Please design the piece that joins a syringe to a filter and spreads liquid over its discs. Heights are from the membrane's seat, syringe side up.

Syringe, ISO 80369-7: 6% socket, mouth 4.270 to 4.315 mm, 7.5 mm deep or more; hub up to 6.73 mm; two lugs 7.73 to 7.83 mm across, 2.7 to 3.5 mm wide. Collar thread: right-hand, 5 mm lead, 25° flanks.

Outlet half, PP: bore 13.3 mm, opening to 13.8 mm above 0.6; wall top at 0.8. A trap for the weld's flash, 0.4 mm wide and 0.25 mm deep, runs round the seat at the foot of the bore. Join it permanently, without adhesive. The discs' sealed rim tops out at 0.16 and wants 0.03 of squeeze; inside 10.4 mm diameter the felt reaches 0.26.

A PP ring, moulded round your 15.2 mm rim up to 1.7, brings 120 N mm; its steel shuts off at 1.9, 10.4 to 11.1 mm across.

Loads: 6.9 bar, 35 N pull. Alcohols, 25 kGy gamma. Quantity: 5 million yearly.

Socket, lugs and weld spigot in one piece point to injection moulding, in medical PP so that it fuses to both neighbours. A taper pin forms the socket without a parting line, and two slides part under the lugs.

The hub is 6.0 mm, which leaves 0.86 mm of wall at the 4.29 mm mouth before its small lead-in. The lugs span 7.78 mm. Their undersides have the thread's flank and, over the leading half, its lead, so they bear on a face.

The 13.7 mm spigot fits the 13.8 mm opening and melts 0.2 mm a side into the bore. The flange lands on the wall at 0.8, which holds the spigot's end at 0.13 and gives the 0.03 mm squeeze whatever the welding force.

Eight ribs under the chamber roof stand 0.19 mm clear of the felt. Eight rim notches, 0.3 mm deep, let the ring drive by shape: 2 N each at 120 N mm.

The model, in CadQuery:

```python
"""Inlet half. As moulded: the spigot stands SHEAR into the outlet half's wall, and the weld melts that much into the trap."""

from math import radians, tan
import cadquery as cq

DRAFT, RIB_DRAFT = 1, 10
SLOPE = tan(radians(DRAFT))
RING_FRONT = 2.7
WINDOW_D = 11.1
WINDOW_DEPTH = 0.8
LIP = 1.0  # over the inlet half's flange
DISC_D = 13.0  # nominal size of the filter
MEMBRANE_T = 0.11
FUSED_T = 0.05
OPEN_D = 10.4  # 0.85 cm2 of open membrane
SQUEEZE = 0.03  # of the sealed rim by the inlet half's land, once the shoulders meet
LAND = MEMBRANE_T + FUSED_T - SQUEEZE
FLANGE_D, FLANGE_TOP = 15.2, RING_FRONT - LIP
SHOULDER = 0.8  # top of the wall and underside of the inlet half's flange
SEAT_D = DISC_D + 0.3  # the wall centres the discs
SHEAR = 0.2  # interference a side
SPIGOT_D = SEAT_D + 2 * SHEAR
CROWN = 0.1  # the face rises toward the hub; over the sealed rim it is flat, for the ring mould to shut off on
ROOT_R = 0.2
LUER_TAPER = 0.06
SOCKET_D, SOCKET_DEPTH, SOCKET_LEAD = 4.29, 7.5, 0.1
HUB_D = 6.0
LUG_SPAN, LUG_WIDTH, LUG_THICK = 7.78, 3.2, 1.2
LUG_BEVEL, LUG_EDGE_R, LUG_ROOT_R = 0.1, 0.15, 0.4
LOCK_FLANK, LOCK_LEAD = 25, 5  # of the right-hand thread in the syringe's collar
ROOF = 0.6  # of the chamber
MOUTH = ROOF + SOCKET_DEPTH
INLET_FACE = RING_FRONT - WINDOW_DEPTH
FACE_D = WINDOW_D + 0.6  # the face runs on under the ring's lip
RIBS, RIB_WIDTH, RIB_START = 8, 0.4, 2.6
RIB_HIGH = 0.15  # clear of the prefilter, also while the ring mould clamps the capsule
KEYS, KEY_WIDTH, KEY_DEPTH = 8, 1.2, 0.3


def corners(*points):
    """The vertices of a half section that lie nearest to these points."""
    nearest = [cq.NearestToPointSelector(point) for point in points]
    return sum(nearest[1:], nearest[0])


def lug():
    """A Luer lock lug. Its underside has the flank of the collar's thread, and over the leading half its lead too."""
    hub, crest, under = HUB_D / 2, LUG_SPAN / 2, MOUTH - LUG_THICK
    root, reach = hub - ROOT_R / 10, LUG_SPAN - HUB_D  # the root's radius runs out just inside the hub
    # The room of the collar's thread
    thread = (
        cq.Sketch()
        .polygon([
            (root, under), (root, under - reach), (root + reach, under - reach),
            (root + reach, under + reach * tan(radians(LOCK_FLANK))), (root, under)])
        .vertices(corners((root, under)))
        .fillet(LUG_ROOT_R)
    )
    trailing = cq.Workplane("XZ").placeSketch(thread).revolve(90, (0, 0, 0), (0, -1, 0))
    outline = trailing.faces(">Y").wires().val()
    leading = cq.Solid.makeLoft([
        outline.moved(cq.Location((0, 0, LOCK_LEAD * turn / 360), (0, 0, 1), turn))
        for turn in range(0, 50, 5)])
    section = (
        cq.Sketch()
        .polygon([
            (hub - ROOT_R, under - LUG_ROOT_R), (crest, under - LUG_ROOT_R), (crest, MOUTH - LUG_BEVEL),
            (hub, MOUTH), (hub - ROOT_R, MOUTH), (hub - ROOT_R, under - LUG_ROOT_R)])
        .vertices(corners((crest, MOUTH)))
        .fillet(LUG_EDGE_R)
    )
    return (
        cq.Workplane("XZ")
        .placeSketch(section)
        .revolve()
        .rotate((0, 0, 0), (0, 0, 1), 180)  # the seam lies away from the lug
        .intersect(cq.Workplane("XY").box(LUG_SPAN, LUG_WIDTH, 2 * MOUTH, centered=(False, True, False)))
        .cut(trailing)
        .cut(cq.Workplane(obj=leading))
    )


rim, spigot, chamber, step = FLANGE_D / 2, SPIGOT_D / 2, OPEN_D / 2, FACE_D / 2
root, mouth = (HUB_D / 2, INLET_FACE + CROWN), (SOCKET_D / 2, MOUTH)

# Socket, chamber, land, spigot, shoulder, flange, face and hub
section = (
    cq.Sketch()
    .polygon([
        mouth, ((SOCKET_D - LUER_TAPER * SOCKET_DEPTH) / 2, ROOF), (chamber - (ROOF - LAND) * SLOPE, ROOF), (chamber, LAND),
        (spigot, LAND), (spigot + (SHOULDER - LAND) * SLOPE, SHOULDER), (rim - (FLANGE_TOP - SHOULDER) * SLOPE, SHOULDER),
        (rim, FLANGE_TOP), (step, FLANGE_TOP), (step, INLET_FACE), (chamber, INLET_FACE), root, (HUB_D / 2, MOUTH), mouth])
    .vertices(corners(root, (chamber, ROOF), (chamber, LAND)))
    .fillet(ROOT_R)
    .reset()
    .vertices(corners(mouth))
    .chamfer(SOCKET_LEAD)
)
inlet = cq.Workplane("XZ").placeSketch(section).revolve()

# Radial ribs under the roof, seen through it
length = chamber + RIB_WIDTH - RIB_START
ribs = (
    cq.Workplane("XY", origin=(0, 0, ROOF))
    .polarArray(RIB_START + length / 2, 0, 360, RIBS)
    .slot2D(length, RIB_WIDTH)
    .extrude(-RIB_HIGH, taper=RIB_DRAFT)
)
inlet = inlet.union(ribs)

for turn in (0, 180):
    inlet = inlet.union(lug().rotate((0, 0, 0), (0, 0, 1), turn))

# Notches in the rim key the ring against the lock's torque
notch = (
    cq.Workplane("XY", origin=(0, 0, SHOULDER))
    .placeSketch(cq.Sketch().rect(2 * KEY_DEPTH, KEY_WIDTH).vertices().fillet(ROOT_R))
    .extrude(FLANGE_TOP - SHOULDER, taper=DRAFT)
    .translate((rim, 0, 0))
)
for key in range(KEYS):
    inlet = inlet.cut(notch.rotate((0, 0, 0), (0, 0, 1), (key + 0.5) * 360 / KEYS))

result = inlet
```
